Carries two insulating posts, and on them a battery fuse, in front of a cell stack.

Datum: axis of the first post, x toward the stack's end plate, y up, in mm.
- Posts at (0, 0) and (−61, 0), each held from behind by an M10 screw whose head is 5.5 high.
- The end plate has M6 threads at (42.5, ±29.5). Spacers there hold this part 8 in front of the stack.
- A steel band, 40 high, stands 1.3 out of the stack behind the posts.
- An insulating cover, 93 high and centred on y = 0, encloses the posts. It is fixed at (42.5, ±10) and at (−61, −55) to M4 clinch nuts, which need 5.4 holes.
- The cover reaches from x = −87 to x = 31.5. It leaves 54.8 of height for this part where it passes out toward +x, and has a notch 20.8 wide in its lower wall, centred on x = −61.
- A socket wrench presses on either post with up to 50 N.
- Dry cabinet; 20,000 a year.

All mounting points lie in one plane, so a flat blank does the job. It is stamped in a compound die from galvanised strip, which needs no further coating.

The worst load is 50 N on the far post, 94.5 mm from where the plate widens at the end plate. That is 4.7 N m. A plate 52 mm wide and 3 mm thick sees 61 MPa there, and the post gives by about 0.75 mm. Its screw head has 1.2 mm to the band, so it stays clear.

The 52 mm width passes the cover's 54.8 mm gap. Outside the cover the plate widens to 78 mm, to reach both M6 screws. A tab 18 mm wide runs down past the cover's lower wall to the third M4 nut, which steadies the cover's long end. Holes are 11 mm for the posts and 6.6 mm for the M6 screws, and corners have a 3 mm radius.

CAD program (FreeCAD, mm):

```python
"""Fuse bracket."""

import FreeCAD as App
import Part
from FreeCAD import Vector

SILL_H = 21
CELLS = 8
CELL_T = 59
PAD_T = 2
BOARD_T = 1
CELL_PITCH = CELL_T + PAD_T
CELL_X = [(k - (CELLS - 1) / 2) * CELL_PITCH for k in range(CELLS)]
CELLS_END = CELL_X[-1] + CELL_T / 2
PLATE_X = CELLS_END + PAD_T + BOARD_T
PLATE_LINE = 10  # from the end plate's inner face to the line of its M6 threads
PORT_Z = (85.5, 144.5)
BRACKET_T = 3
TERMINAL_X, TERMINAL_Z = CELL_X[-1], SILL_H + sum(PORT_Z) / 2
BRACKET_REACH = PLATE_X + PLATE_LINE - TERMINAL_X
BRACKET_SCREWS = [(BRACKET_REACH, SILL_H + z - TERMINAL_Z) for z in PORT_Z]
BRACKET_NOSE, BRACKET_H, BRACKET_FOOT, BRACKET_R = 18, 52, (18, 78), 3
FUSE_PITCH = 61
SHROUD_EARS = [(BRACKET_REACH, -10), (BRACKET_REACH, 10)]
SHROUD_TAB = (-FUSE_PITCH, -55)
CLINCH = {3: (4.2, 6.3, 1.5), 4: (5.4, 7.9, 2), 5: (6.4, 8.7, 2), 6: (8.7, 11, 4)}  # hole, body, height
CLEAR = {3: 3.4, 4: 4.5, 5: 5.5, 6: 6.6, 8: 9, 10: 11}


def patch(u0, u1, v0, v1):
    """A rectangle between its edges, as thick as the bracket."""
    return Part.makeBox(u1 - u0, v1 - v0, BRACKET_T, Vector(u0, v0, -BRACKET_T))


def holes(points, d):
    return [Part.makeCylinder(d / 2, BRACKET_T, Vector(x, y, -BRACKET_T)) for x, y in points]


fused = True

plate = patch(-BRACKET_NOSE - FUSE_PITCH * fused, BRACKET_REACH, -BRACKET_H / 2, BRACKET_H / 2)
foot_x, foot_y = BRACKET_FOOT[0] / 2, BRACKET_FOOT[1] / 2
plate = plate.fuse(patch(BRACKET_REACH - foot_x, BRACKET_REACH + foot_x, -foot_y, foot_y))
if fused:
    x, y, half = *SHROUD_TAB, BRACKET_FOOT[0] / 2
    plate = plate.fuse(patch(x - half, x + half, y - half, 0))
plate = plate.removeSplitter()
corners = [e for e in plate.Edges if e.BoundBox.ZLength > BRACKET_T / 2]
plate = plate.makeFillet(BRACKET_R, corners)

for points, d in (([(0, 0)] + [(-FUSE_PITCH, 0)] * fused, CLEAR[10]), (BRACKET_SCREWS, CLEAR[6]), (SHROUD_EARS + [SHROUD_TAB] * fused, CLINCH[4][0])):
    plate = plate.cut(holes(points, d))

result = plate
Part.show(result)
```
